To set where a collision sensor trips, its small switch must move a few tenths of a millimetre along its axis. This carrier holds the switch. Datum: the carrier's front end, which faces the plunger; x is across.
- Slides in a 9 mm anodised aluminium bore, from 0.3 mm forward to 0.33 mm back, where the bore's floor stops it, 15.7 mm behind the datum.
- Switch: M5 × 0.5 thread, 11.6 mm long, its front 3 mm ahead of the datum. Two solder tags stand 2 mm out behind; their leads leave toward −x.
- A 7.1 mm coil spring around the switch presses back, its end 3.6 mm behind the datum; it must stay centred.
- From behind, a 3 mm spring pushes with 10 N at x = 2.6, and an M2.5 screw at x = −2.3 pulls, reaching to 12.3 mm.
- No lubrication planned; 1,000 a year.

C360 brass slides dry in an anodised bore and takes fine threads cleanly, and the load is only 10 N. The carrier is turned from bar, then its window and screw thread are milled.

At 8.94 mm it has 0.06 mm of play in the bore. The last 1.5 mm is reduced to 8.7 mm, to clear what a reamer leaves at the bore's floor. Length is 15.4 mm, which gives the 0.33 mm of backward travel.

A 7.4 mm cup, 3.6 mm deep, centres the front spring. The M5 thread runs on to 8.6 mm, exactly where the switch body ends.

There a 3.4 mm long window opens toward −x and frees the 2 mm tags for soldering. It leaves a 1.9 mm thick back on the other side to carry the pull. Behind the window 3.4 mm of brass remains, and the M2.5 screw uses 3.1 mm of it.

The part in CadQuery (millimetres):

```python
"""Switch carrier."""

import cadquery as cq

EDGE = 0.3
ADJUST_D = 2.5
ADJUST_X = -2.3
SWITCH_D = 5
CARRIER_D, CARRIER_L, CARRIER_CUP_D, CARRIER_CUP = 8.94, 15.4, 7.4, 3.6
RELIEF_D, RELIEF_L = 8.7, 1.5  # the carrier's end clears what the reamer leaves at the bore's floor
WINDOW_Z, WINDOW_L, WINDOW_X = 8.6, 3.4, 2.6

carrier = (
    cq.Workplane("XY")
    .circle(CARRIER_D / 2)
    .extrude(CARRIER_L - RELIEF_L)
    .faces(">Z")
    .workplane()
    .circle(RELIEF_D / 2)
    .extrude(RELIEF_L)
    .faces(">Z")
    .edges()
    .chamfer(EDGE)
    .faces("<Z")
    .workplane()
    .hole(CARRIER_CUP_D, CARRIER_CUP)
    .faces("<Z")
    .edges(cq.selectors.RadiusNthSelector(0))
    .chamfer(EDGE)
    .faces("<Z")
    .workplane()
    .hole(SWITCH_D, WINDOW_Z)
)

# Window for the leads
window = cq.Workplane("XY", origin=(WINDOW_X - CARRIER_D, 0, WINDOW_Z)).box(
    CARRIER_D, 2 * CARRIER_D, WINDOW_L, centered=(False, True, False)
)
carrier = carrier.cut(window)

carrier = (
    carrier.faces(">Z")
    .workplane(origin=(ADJUST_X, 0, CARRIER_L))
    .hole(ADJUST_D, CARRIER_L - WINDOW_Z - WINDOW_L)
)

result = carrier
```
